The last gear of a toy's transforming drive turns the cam that moves all the limbs. It makes about 4 turns a minute, 3.8 times slower than its pinion.

Measure from the inner face of the gearbox wall:
- The pinion has 10 teeth, module 0.5, 20°, shifted by +0.3. It lies from 0.2 to 7.2 mm, with its axis 12 mm from the cam's.
- The cam's sleeve ends in a shoulder at 6.7 mm. From there a hexagon, 5.5 mm across flats, runs on to 2.2 mm.
- A 2 mm steel pin passes through cam and gear and turns in the wall. The gear must hold cam and pin together endwise.

Normal torque is 0.2 N·m. When a child holds a limb it can reach 0.44 N·m before a clutch slips. The gearbox is greased. We build 200,000 toys a year, with one such gear in each.

Ratio and centre distance lead to 38 teeth of module 0.5, shifted by -0.3 to match the pinion. At 0.44 N·m a tooth carries 0.44/0.0095 = 46 N, a lot for this module. So the teeth use nearly all the room, 6.4 mm of width, and their roots flare out by 0.15 mm a side.

On a 2 mm pin the same torque would mean 440 N at its surface, too much for a press fit in plastic. The cam's hexagon takes it instead, in a 4.7 mm deep socket 0.1 mm wider than the hexagon. The pin is gripped only by the 1.7 mm web behind the socket, in a 1.94 mm bore, and this just keeps the pieces together endwise.

The gear is moulded in acetal. A ring-shaped recess between hub and rim keeps the sections near 1.5 to 2 mm, so that the teeth don't sink as they cool.

CAD program (CadQuery, mm):

```python
"""Cam gear. Its socket drives the cam's hexagon, and its web is pressed on the cam's shaft.
The inner face of the gearbox wall lies at z = -20, and z grows away from the wall."""

import math
import cadquery as cq

DRAFT = 1
HUB_GRIP = 1.94
MODULE = 0.5
BACKLASH = 0.1
SHIFT = 0.3
CAM_GEAR_TEETH = 38
ROOT_FLARE = 0.3  # in modules: how far each side of a tooth curves out into its root
CAM_GEAR_W = (-19.7, -18, -13.3)
CAM_HEX = 5.5
CASE_DRAFT = 0.6


def polar(centre, radius, angle):
    return centre[0] + radius * math.cos(math.radians(angle)), centre[1] + radius * math.sin(math.radians(angle))


PRESSURE = math.radians(20)


def half_tooth(teeth, module, shift, radius, backlash=BACKLASH):
    """Half the angle that an involute tooth takes up at a radius, in degrees."""
    involute = lambda a: math.tan(a) - a
    base = module * teeth / 2 * math.cos(PRESSURE)
    thick = module * (math.pi / 2 + 2 * shift * math.tan(PRESSURE)) - backlash / 2
    return math.degrees(thick / (module * teeth) + involute(PRESSURE) - involute(math.acos(min(base / radius, 1))))


def gear_outline(level, teeth, module=MODULE, shift=0, flare=ROOT_FLARE):
    """A spur gear's outline with a tooth at the angle 0."""
    pitch = module * teeth / 2
    root, tip, base = pitch + module * (shift - 1.25), pitch + module * (shift + 1), pitch * math.cos(PRESSURE)
    radii = [root, base, (base + tip) / 2, tip]
    spot = lambda r, angle: cq.Vector(*polar((0, 0), r, angle), level)
    edges, feet = [], []
    for k in range(teeth):
        middle = 360 * k / teeth
        sides = [[spot(r, middle + s * half_tooth(teeth, module, shift, r)) for r in radii] for s in (-1, 1)]
        spread = half_tooth(teeth, module, shift, root) + math.degrees(flare * module / root)
        first, last = spot(root, middle - spread), spot(root, middle + spread)
        edges += [
            cq.Edge.makeTangentArc(sides[0][1], sides[0][0] - sides[0][1], first),
            cq.Edge.makeThreePointArc(*sides[0][1:]),
            cq.Edge.makeLine(sides[0][3], sides[1][3]),
            cq.Edge.makeThreePointArc(*sides[1][1:]),
            cq.Edge.makeTangentArc(sides[1][1], sides[1][0] - sides[1][1], last),
        ]
        feet.append((first, last))
    edges += [cq.Edge.makeLine(a[1], b[0]) for a, b in zip(feet, feet[1:] + feet[:1])]
    return cq.Wire.assembleEdges(edges)


back, web, face = CAM_GEAR_W
depth = face - web
slope = math.tan(math.radians(DRAFT))

# the ring-shaped recess between the rim and the hub
recess = (
    cq.Workplane("XZ")
    .polyline([
        (9.6 / 2 - 0.1 * slope, web),
        (14 / 2 - depth * slope, web),
        (14 / 2, face),
        (9.6 / 2 - (depth + 0.1) * slope, face),
    ])
    .close()
    .revolve(360, (0, 0, 0), (0, 1, 0))
)

# the drafted socket for the cam's hexagon
flats = CAM_HEX + 0.1
end_flats = flats - 2 * depth * math.tan(math.radians(CASE_DRAFT))
socket = (
    cq.Workplane("XY", origin=(0, 0, face))
    .polygon(6, 2 * flats / math.sqrt(3))
    .workplane(offset=-depth)
    .polygon(6, 2 * end_flats / math.sqrt(3))
    .loft(ruled=True)
)

shaft_hole = cq.Workplane("XY", origin=(0, 0, back)).circle(HUB_GRIP / 2).extrude(face - back)

result = (
    cq.Workplane("XY")
    .add(gear_outline(back, CAM_GEAR_TEETH, shift=-SHIFT))
    .toPending()
    .extrude(face - back)
    .cut(recess)
    .cut(socket)
    .cut(shaft_hole)
)
```
